- Job: the shaft of a single-use injection needle. It pierces a rubber stopper or skin and carries the liquid.
- Datum: its blunt end, which stands on a flat plastic shoulder round a 0.85 mm hole.
- From 0 to 1.4 mm it sits in a guide bore of 1.115 to 1.185 mm and must slide in freely.
- The plastic holder ends at 5.5 mm. Epoxy surrounds the shaft up to 7.0 mm.
- The tip lies 50 mm beyond the holder, +1.5/-2.5.
- Outside diameter 1.03 to 1.10 mm (ISO 9626).
- At least 3 ml/s of water at 1 bar.
- Loads: 69 N pull against the epoxy; at most 5 N to pierce a stopper, without cutting a core. The shaft is oiled after bonding.
- Meets water, ethanol and medicines at 5 to 50 °C, once.
- Quantity: 50 million a year.

Flow and stiffness compete inside 1.10 mm. A 0.15 mm wall leaves a 0.8 mm bore, which passes about 3.6 ml/s at 1 bar. The free 50 mm buckles at about 9.9 N, twice the piercing limit.

I use hard-drawn 304 tube: it resists the liquids, and annealed tube would bend at about a third of the side load. It is cut to 55.5 mm, which is 5.5 in the holder and 50 free. The blunt end is square to stand on the shoulder, with its outer edge broken by 0.05 mm to enter the guide.

The 5 mm point has three ground flats: a main bevel at 11° and two side facets that meet in a sharp tip and slit the rubber. The heel's inner edge is blasted to a 0.04 mm land, so that it does not cut a core.

Over 7.0 mm of bonded length, 69 N is 2.9 MPa of shear. That length is blasted and kept free of oil until bonded.

CAD program (OpenSCAD, mm):

```openscad
// Cannula. Drawn tube along X from its blunt end, bevel up.

$fn = 96;

TUBE_D = 1.1;
TUBE_WALL = 0.15;
FREE_LENGTH = 50;
POINT_LENGTH = 5;
BEVEL_ANGLE = 11;
FACET_TILT = 18;
FACET_ROLL = 35;
HEEL_LAND = 0.04;  // the heel's inner edge is dulled, so that it cuts no core from a stopper
HEEL_W = 0.7;
BUTT_BREAK = 0.05;
HUB_LENGTH = 17;
SEAT_Z = 11.5;  // the shoulder on which the cannula stands
TUBE_R = TUBE_D / 2;
BORE_D = TUBE_D - 2 * TUBE_WALL;
TIP_Z = HUB_LENGTH + FREE_LENGTH;
TUBE_LENGTH = TIP_Z - SEAT_Z;
eps = 0.01;

// Everything above the XY plane, as far as the point reaches
module ground_away() {
    size = 4 * POINT_LENGTH;
    translate([-size / 2, -size / 2, 0])
        cube(size);
}

// The lancet's three ground planes, facing outward: the main bevel, then the side facets.
module point_facets() {
    translate([TUBE_LENGTH - POINT_LENGTH, 0, TUBE_R])
        rotate([0, BEVEL_ANGLE, 0])
            ground_away();
    for (roll = [FACET_ROLL, -FACET_ROLL])
        translate([TUBE_LENGTH, 0, -TUBE_R])
            rotate([-roll, 0, 0])
                rotate([0, FACET_TILT, 0])
                    ground_away();
}

// Tube with its butt's outer edge broken, slightly long so that the facets form the tip
module tube() {
    rotate([0, 90, 0])
        rotate_extrude()
            polygon([
                [BORE_D / 2, 0],
                [TUBE_R - BUTT_BREAK, 0],
                [TUBE_R, BUTT_BREAK],
                [TUBE_R, TUBE_LENGTH + eps],
                [BORE_D / 2, TUBE_LENGTH + eps]
            ]);
}

heel_x = TUBE_LENGTH - POINT_LENGTH + (TUBE_WALL - HEEL_LAND) / tan(BEVEL_ANGLE);

difference() {
    tube();
    point_facets();
    // The dulled heel
    translate([heel_x + POINT_LENGTH / 3, 0, 0])
        linear_extrude(TUBE_R)
            scale([POINT_LENGTH / 3, HEEL_W / 2])
                circle(r = 1);
}
```
